Inside a pool cleaner's sealed box, a gearmotor of 0.34 kg must be held so that its 8 mm shaft runs true through two lip seals in the wall. Take the shaft's axis and the gearhead's face as datum. The gearhead is 37 mm across, with a pilot 12 mm across and 2 mm long and four M3 threads on a 31 mm circle. The box wall's inner face is about 5.6 mm ahead; a 13.04 mm bore leads through it to the seals, which begin at 9.2 mm and mustn't be touched. Two posts for 3.5 mm tapping screws end 14.9 mm below the axis, 24 mm to each side and 12 mm behind the face. The motor gives up to 1 N m, at which the gear teeth push its pinion sideways with 95 N, 59 mm ahead of the face. The pinion's journal runs in a bush 29 to 53 mm ahead of the face, with about 0.24 mm of play all round. The air inside reaches about 50 °C. Yearly need is 40,000.

The seals need the shaft centred on their own bore, so the bracket locates there and uses the posts only to hold it. A spigot enters the 13.04 mm bore and ends at 8.8 mm, 0.4 mm short of the seals. Its body is about 12.7 mm across. Six small ribs reach 13.08 mm and crush as it goes in. Their 0.04 mm takes up only part of the moulding tolerance: with 0.05 mm either way on spigot and bore, a pair can be 0.06 mm loose, which puts the spigot 0.03 mm off centre. The motor's 12 mm pilot has another 0.08 mm of play all round in its 12.16 mm recess, so the shaft can be up to 0.11 mm off. At the motor's 104 rpm the seals' lips follow that.

On the other side the motor's pilot sits in a recess 2.3 mm deep. One core pin forms both recess and shaft hole, so they stay in line.

The plate is 3 mm thick, with four countersunk holes that keep the screw heads flush. Two feet run back beside the motor to the posts, each with an upright rib. At 1 N m, the screws, 48 mm apart, see 21 N each. The push on the pinion weighs more: with 19 mm between screws and spigot, it puts up to 95 x 71 / 19 = 355 N on the spigot and about 130 N on each screw. That holds as long as the shaft bears it alone; once the journal has used up its play, the bush takes a share. Even 355 N is only about 6 MPa of shear on the spigot's ring of 58 mm². The ribs are the weak spot: each is 0.8 mm wide and bears on about 2 mm of the bore's length, so even two of them would see over 100 MPa. They can give further, until the journal meets its bush and relieves them.

Glass-filled PA6 stays stiff at 50 °C, and moulding gives spigot, recess and feet in one shot.

The model, in build123d:

```python
"""Motor bracket. The motor's axis is the x axis, the gearhead's face lies at x = 92, and z is up. The gearhead's pilot sits in its bore; six crush ribs centre its spigot in the bore behind the seals."""

import math
from build123d import *

CLEAR = {2.9: 3.2, 3: 3.4, 3.5: 3.9, 4.2: 4.6}
AXLE_Y, AXLE_Z = 102, 90
MODULE = 1.5
RING_TEETH = 60
PINION_TEETH = 15
MESH_R = MODULE * (RING_TEETH + PINION_TEETH) / 2
PINION_ANGLE = 210
SEAL_X = 101.2
SPIGOT_D = 13
MOTOR_X = 92
MOTOR_PCD = 31
BRACKET_SCREW, BRACKET_Z = (80, 24), 47


def tan(degrees):
    return math.tan(math.radians(degrees))


def polar(radius, degrees, centre=(0, 0)):
    return centre[0] + radius * math.cos(math.radians(degrees)), centre[1] + radius * math.sin(math.radians(degrees))


PINION_AT = polar(MESH_R, PINION_ANGLE, (AXLE_Y, AXLE_Z))
SIDES = (-1, 1)
CUT = Mode.SUBTRACT


def up(x=0, y=0, z=0):
    return Plane.XY.shift_origin((x, y, 0)).offset(z)


def outward(side, x=0, y=0, z=0):
    """A plane that looks along the x axis (1) or against it (-1), at a distance x from the origin."""
    return Plane((side * x, y, z), x_dir=(0, 1, 0), z_dir=(side, 0, 0))


def on(planes, shape):
    return [plane.location * shape for plane in planes]


def turned(*outline):
    """A (radius, height) outline, revolved about z."""
    with BuildPart() as feature:
        with BuildSketch(Plane.XZ):
            Polygon(*outline, align=None)
        revolve(axis=Axis.Z)
    return feature.part


def post(d, height, draft=0.0, start=0.0):
    """A round boss or hole of diameter d at start, that narrows toward height."""
    return turned((0, start), (d / 2, start), (d / 2 - abs(height - start) * tan(draft), height), (0, height))


def slab(x0, x1, y0, y1, z0, z1, r=0.0, draft=0.0):
    """A block with that plan at z0, and corners r, that narrows toward z1."""
    with BuildPart() as feature:
        for z, less in ((z0, 0), (z1, abs(z1 - z0) * tan(draft))):
            with BuildSketch(up((x0 + x1) / 2, (y0 + y1) / 2, z)):
                if r:
                    RectangleRounded(x1 - x0 - 2 * less, y1 - y0 - 2 * less, r - less)
                else:
                    Rectangle(x1 - x0 - 2 * less, y1 - y0 - 2 * less)
        loft(ruled=True)
    return feature.part


def ruled(*loops, smooth=False):
    """A solid through closed loops of points."""
    return Solid.make_loft([Wire.make_polygon(loop) for loop in loops], ruled=not smooth)


MOTOR_SCREWS = [polar(MOTOR_PCD / 2, a) for a in (45, 135, 225, 315)]


def bracket_bore():
    return outward(1, MOTOR_X).location * turned((0, 0), (6.5, 0), (6.08, 0.4), (6.08, 2.3), (4.7, 2.3), (4.6, 10), (0, 10))


foot, (screw_x, screw_y) = BRACKET_Z - PINION_AT[1], BRACKET_SCREW
r, collar, tip = SPIGOT_D / 2, MOTOR_X + 4.5, SEAL_X - 0.4
with BuildPart() as bracket:
    with BuildSketch(Plane.YZ.offset(MOTOR_X)):
        Circle(20)
        Polygon((-28, foot), (28, foot), (28, foot + 5), (18, 9), (-18, 9), (-28, foot + 5), align=None)
    extrude(amount=3)
    add(outward(1).location * turned((0, MOTOR_X + 2), (r + 1.5, MOTOR_X + 2), (r + 1.5, collar), (r - 0.15, collar), (r - 0.2, tip - 0.6), (r - 0.7, tip), (0, tip)))
    crush = turned((r - 1, collar - 1), (r + 0.04, collar - 1), (r + 0.04, tip - 1.2), (r - 0.6, tip - 0.1), (r - 1, tip - 0.1)) & slab(0, SPIGOT_D, -0.4, 0.4, collar - 1, tip)
    add([outward(1).location * Rot(0, 0, a) * crush for a in range(0, 360, 60)])
    add(bracket_bore(), mode=CUT)
    for s in SIDES:
        add(ruled(*[[(x, s * (19 + less), foot - more), (x, s * (28 - less), foot - more), (x, s * (28 - less), foot + 3 + more), (x, s * (19 + less), foot + 3 + more)] for x, less, more in ((MOTOR_X, 0, 0.12), (screw_x - 5, 0.2, -0.05))]))
        add(ruled(*[[(x, s * (19 + less), foot + 2), (x, s * (20.7 - less), foot + 2), (x, s * (20.7 - less), z), (x, s * (19 + less), z)] for x, less, z in ((MOTOR_X, 0, 2), (screw_x - 5, 0.2, foot + 4))]))
    add(on([up(screw_x, s * screw_y, foot - 1) for s in SIDES], post(CLEAR[3.5], 5)), mode=CUT)
    add(on([outward(1, MOTOR_X + 3, *at) for at in MOTOR_SCREWS], turned((0, -4), (1.7, -4), (1.7, -1.66), (3.36, 0), (0, 0))), mode=CUT)

result = bracket.part
```
